The lamp of a microscope needs a holder for its collector lens. It also carries a screwed cap on which users lay filters.

Heights are from the bench, on the optical axis. The stand offers a flat seat facing down at z = 45, with three M3 threads on a 26.5 mm radius, inside a recess of 63 mm diameter. From the seat a hole leads up through the stand to z = 52; it narrows from 45.0 to 44.7 mm. The part goes in from below.

The lens is 38 mm in diameter with a 3 mm edge, flat below and bulging 7 mm above. Its flat side belongs at z = 56.5, and light needs 34 mm clear below it. The LED's dome ends at z = 32.7.

The cap has an M44 x 1 thread from z = 61.6 to 69.5, where its inner shoulder must land. Stray reflections spoil the image. Lenses are cemented in our own shop. Quantity: 3,000 a year.

Lens, cap and stand share one axis, so this is a turned part: flange, spigot, lens seat and thread all run true to each other. I turn it from 6061 aluminium tube, which wastes little metal on a 34 mm bore, and anodise it black against stray light.

The flange, 61 mm across and 2.5 mm thick, is drawn up against the stand's seat by three screws. Above it a 44.4 mm spigot centres the cell to about 0.15 mm in the narrow end of the hole. The M44 thread is smaller than the hole, so the cell can enter from below.

Inside, the 34 mm bore opens to 38.1 mm at the height of the lens. The step seats the glass on a ledge 2 mm wide, and 0.05 mm all round is left for cement. The tube goes on to z = 69.5, 3 mm above the top of the lens, where the cap lands on metal and not on glass. A groove of 42.6 mm below the thread lets the tool run out and still leaves a 2.2 mm wall.

The part in build123d (millimetres):

```python
"""Collector cell. z = 0 is the underside of its flange, 42.5 mm above the bench."""

from math import cos, radians, sin
from typing import NamedTuple
from build123d import *

UP = (0, 0, 1)
CLEAR = {2: 2.4, 2.5: 2.9, 3: 3.4, 4: 4.5, 5: 5.5}
BREAK = 0.3


class Turned(NamedTuple):
    """Outside and inside as (diameter, z) from the bottom up; threads as (diameter, pitch, from, to)."""
    outside: list
    inside: list = []
    male: list = []
    female: list = []


class Drilled(NamedTuple):
    """A hole. With a pitch it is tapped; sink is the diameter of a 90 degree countersink."""
    at: tuple
    along: tuple
    d: float
    depth: float
    pitch: float = 0
    blind: bool = False
    sink: float = 0
    ream: bool = False


def steps(z, *lengths):
    """Corner points from (diameter, up to z) cylinders and (diameter, diameter, up to z) cones."""
    points = []
    for *d, end in lengths:
        points += [p for p in ((d[0], z), (d[-1], end)) if p not in points[-1:]]
        z = end
    return points


def polar(r, angle):
    return r * cos(radians(angle)), r * sin(radians(angle))


def outline(points):
    """A face through corners (u, v) or (u, v, radius)."""
    face = Face(Wire.make_polygon([p[:2] for p in points]))
    for u, v, *radius in points:
        if radius:
            face = face.fillet_2d(radius[0], [face.vertices().sort_by_distance((u, v, 0))[0]])
    return face if face.normal_at().Z > 0 else -face


def section(part):
    """The closed (diameter, z) section of a turned piece, with its edges broken."""
    inside = part.inside or [(0, part.outside[0][1]), (0, part.outside[-1][1])]
    ring = [Vector(d / 2, z) for d, z in part.outside + inside[::-1]]
    points = []
    for k, (a, p, b) in enumerate(zip(ring[-1:] + ring, ring, ring[1:] + ring[:1])):
        square = (p - a).normalized().cross((b - p).normalized()).Z > 0.99
        roomy = min((p - a).length, (b - p).length) > 2.5 * BREAK and p.X > (0 if k < len(part.outside) else 5.2)
        points += [p + (q - p).normalized() * BREAK for q in (a, b)] if square and roomy else [p]
    return [(round(2 * p.X, 3), round(p.Y, 3)) for p in points]


def spun(points):
    """A solid of revolution about z from a closed (diameter, z) section."""
    return Solid.revolve(Plane.XZ * outline([(d / 2, *rest) for d, *rest in points]), 360, Axis.Z)


def make_turned(part):
    with BuildPart() as piece:
        with BuildSketch(Plane.XZ):
            add(outline([(d / 2, z) for d, z in section(part)]))
        revolve(axis=Axis.Z)
    return piece.part


def cut(*tools):
    add(list(tools), mode=Mode.SUBTRACT)


def drill(holes):
    """Cuts holes in the piece that is being built; blind ones end in the drill's point."""
    tools = []
    for h in holes:
        core, deep = h.d - h.pitch, h.depth + 2 * h.pitch
        mouth = [(h.sink, -1), (h.sink, 0), (h.d, (h.sink - h.d) / 2)] if h.sink else [(h.d, -1)]
        end = [(core, h.depth), (core, deep)] * bool(h.pitch) + [(0, deep + 0.3 * core)] if h.blind else [(0, h.depth)]
        tools.append(Plane(h.at, z_dir=h.along).location * spun([(0, -1), *mouth, (h.d, h.depth), *end]))
    if tools:
        cut(*tools)


def passing(places, along, m, depth, sunk=False):
    """Clearance holes for M screws, countersunk for ISO 10642 if sunk."""
    return [Drilled(tuple(at), tuple(along), CLEAR[m], depth, sink=round(2.24 * m + 0.05, 1) * sunk) for at in places]


def moved(holes, place):
    return [h._replace(at=tuple((place * Pos(h.at)).position), along=tuple(Vector(h.along).transform(Matrix(place.wrapped.Transformation()), is_direction=True))) for h in holes]


LAMP_SEAT = 45
LAMP_HOLES = passing([(*polar(26.5, a), LAMP_SEAT - 2.5) for a in (0, 120, 240)], UP, 3, 2.5)
COLLECTOR = Turned(steps(0, (61, 2.5), (44.4, 16), (42.6, 17.5), (44, 27)), steps(0, (34, 14), (38.1, 27)), [(44, 1, 17.5, 27)])
COLLECTOR_Z = LAMP_SEAT - 2.5
COLLECTOR_HOLES = moved(LAMP_HOLES, Pos(0, 0, -COLLECTOR_Z))
part = COLLECTOR
holes = COLLECTOR_HOLES

with BuildPart() as piece:
    add(make_turned(part))
    drill(holes)

result = piece.part
```
